Two fibre plugs, 4.47 mm square and 6.25 mm apart, must become one pair with a single release for both latches; 400,000 pairs a year, V-0, indoors. Datum is the plane where lugs on the plugs stop the part as it slides on from behind; boots, 5.4 mm in diameter, begin 6 mm behind it and the port's face is 2.4 mm ahead. Each plug has pips on both sides, 0.5 mm proud and 1.4 mm high, centred 1 mm below the axis, with square fronts at 4 mm. The latch tips, 2.3 mm wide, reach from 1.4 mm ahead of the datum to 0.5 mm behind it, with tops sloping down rearwards at 30° from about 7.2 mm above the axis. They must go down 2.7 mm under one finger, with 30 N at most, and must not snag cables. The part goes on after the 2.0 mm cables are attached, and takes the pull of unplugging with the latches released.

One V-0 polyamide 6 moulding does it all. Two pockets, 4.52 mm square, keep the plugs parallel. The floor is only 6.5 mm wide, which leaves a gap of 2.1 mm beside it for each cable to slip in.

The outer walls hang free and snap over the outer pips. The roof bends with them, which eases the 0.475 mm of spread. Grooves in the middle web let the inner pips pass.

The trigger is a leaf rising forward at 30° over both latch tips. It is 8.6 mm wide and overlaps the tips by 1.8 mm, so cables slide over them. To press the tips down it swings about 19°. A curl at the back and a leg slit free in the roof share that bend, which spreads it over about 7.7 mm instead of 5.2 mm. Where it bends, the leaf is 0.45 to 0.5 mm thick; thinner would not fill.

CAD program (CadQuery, mm):

```python
"""Duplex clip. The solid has the datum at y = 0, +y to the rear, and the plugs' axes at z = 0.
Sizes named _Y, and the y of under_trigger, count from the plugs' noses, 14.5 mm ahead of the datum."""

from math import cos, radians, sin, tan
import cadquery as cq

PITCH = 6.25
FRAME = 4.47
FRAME_R = 0.4
DRAFT, FIT, PLAY, CHAMFER, EDGE_R = 0.5, 0.15, 0.05, 0.2, 0.3  # FIT: the room in moulded fits and behind snaps
BEND_R = 6
PIP_Y, PIP_WIDTH, PIP_Z, PIP_OUT = 18.5, 1.4, -1, 0.5
CLIP_Y, CLIP_LENGTH, CLIP_WIDTH, CLIP_HEIGHT, CLIP_R, WALL_DROP = 14.5, 6, 12.2, 6, 0.9, 1.8
TRIGGER_WIDTH, TRIGGER_ANGLE, LIP_Y, LIP_Z, LIP_THICK, CROWN_Y = 8.6, 30, 13.2, 7.3, 0.55, 14.4
LEAF_ROOT, LEAF_WAIST, WAIST_Y, CURL_Y, CURL_R = 0.5, 0.45, 15.8, 19.9, 0.3
LEG_Y, LEG_SLIT, LEG_ROOM = 18.8, 0.4, 1  # a thinner leaf won't fill, so the roof's rear is slit free to bend with it
SOLE_WIDTH = 6.5
TOP = FRAME / 2
AXIS_Z = CLIP_HEIGHT / 2
CURL_Z = AXIS_Z + CURL_R


def rise(run, angle):
    return run * tan(radians(angle))


def across(y):
    """The plane across the plug at y; its normal points to the rear."""
    return cq.Plane(origin=(0, y, 0), xDir=(1, 0, 0), normal=(0, 1, 0))


def under_trigger(y):
    """The height of the trigger's underside over the plugs' axes."""
    return CURL_Z + CURL_R / cos(radians(TRIGGER_ANGLE)) + rise(CURL_Y - y, TRIGGER_ANGLE)


def trigger_outline():
    """In y and z: from the curl up the leaf's back, round the crossbar and down the underside; then from the curl along the leg into the roof, and back."""
    lean = radians(TRIGGER_ANGLE)
    back, throat = ((CURL_Y + r * sin(lean), CURL_Z + r * cos(lean)) for r in (CURL_R + LEAF_ROOT, CURL_R))
    leaf = [back, (WAIST_Y, under_trigger(WAIST_Y) + LEAF_WAIST / cos(lean)), (CROWN_Y, LIP_Z + LIP_THICK), (LIP_Y, LIP_Z + LIP_THICK),
            (LIP_Y, LIP_Z), ((under_trigger(0) - LIP_Z) / tan(lean), LIP_Z), throat]
    leg = [(CURL_Y, AXIS_Z), (CLIP_Y, AXIS_Z), (LEG_Y, TOP + PLAY), (LEG_Y, AXIS_Z - LEAF_ROOT), (CURL_Y, AXIS_Z - LEAF_ROOT)]
    return [[(y - CLIP_Y, z) for y, z in corners] for corners in (leaf, leg)]


def clip_room():
    """Two close pockets that keep the plugs parallel, with grooves in the web between them that let the inner pips pass."""
    pockets = (
        cq.Workplane(across(0))
        .rarray(PITCH, 1, 2, 1)
        .rect(FRAME + PLAY, FRAME + PLAY)
        .extrude(CLIP_LENGTH)
        .edges("|Y")
        .fillet(FRAME_R)
    )
    flare = 2 * rise(CLIP_LENGTH, DRAFT)  # the grooves are widest at the front
    grooves = (
        cq.Workplane(across(0))
        .center(0, -PIP_Z)
        .rarray(PITCH - FRAME, 1, 2, 1)
        .rect(2 * PIP_OUT + PLAY + flare, PIP_WIDTH + FIT + flare)
        .extrude(CLIP_LENGTH, taper=DRAFT)
    )
    return pockets.union(grooves)


notch_y, notch_z = PIP_Y - FIT - CLIP_Y, PIP_Z + PIP_WIDTH / 2 + FIT
leaf, leg = trigger_outline()
back, waist, crown, lip_top, lip, knee, throat = leaf

clip = (
    cq.Workplane(across(0))
    .placeSketch(cq.Sketch().rect(CLIP_WIDTH, CLIP_HEIGHT).vertices().fillet(CLIP_R))
    .extrude(CLIP_LENGTH, taper=DRAFT)
    .cut(clip_room())
)

# The side walls hang free: they spring over the pips, and the cord slips in below them
below_wall = (
    cq.Workplane("YZ", origin=(SOLE_WIDTH / 2, 0, 0))
    .polyline([(0, -AXIS_Z), (CLIP_LENGTH, -AXIS_Z), (CLIP_LENGTH, notch_z), (notch_y, notch_z), (notch_y, -WALL_DROP),
               (0, -WALL_DROP)])
    .close()
    .extrude(FRAME)
)
clip = clip.cut(below_wall).cut(below_wall.mirror("YZ"))

# Trigger: a hairpin of leaf, curl and leg; the leg is free of walls and web, between slits with round ends
leg_room = (
    cq.Workplane("XY", origin=(0, LEG_Y - CLIP_Y, TOP - LEG_ROOM))
    .rect(TRIGGER_WIDTH + 2 * LEG_SLIT, CLIP_LENGTH, centered=(True, False))
    .extrude(AXIS_Z)
)
slit_ends = (
    cq.Workplane("XY", origin=(0, LEG_Y - CLIP_Y, TOP - LEG_ROOM))
    .rarray(TRIGGER_WIDTH + LEG_SLIT, 1, 2, 1)
    .circle(LEG_SLIT / 2)
    .extrude(AXIS_Z)
)
clip = clip.cut(leg_room.union(slit_ends))

trigger = (
    cq.Workplane("YZ", origin=(-TRIGGER_WIDTH / 2, 0, 0))
    .polyline(leaf)
    .radiusArc(leg[0], CURL_R)
    .polyline(leg[1:], includeCurrent=True)
    .radiusArc(back, -(CURL_R + LEAF_ROOT))
    .close()
    .extrude(TRIGGER_WIDTH)
)
radii = {waist: BEND_R / 2, crown: LIP_THICK, lip_top: EDGE_R, lip: CHAMFER, knee: EDGE_R, leg[-2]: CHAMFER}
for (y, z), radius in radii.items():
    trigger = trigger.edges(cq.selectors.NearestToPointSelector((0, y, z))).fillet(radius)

result = clip.union(trigger)
```
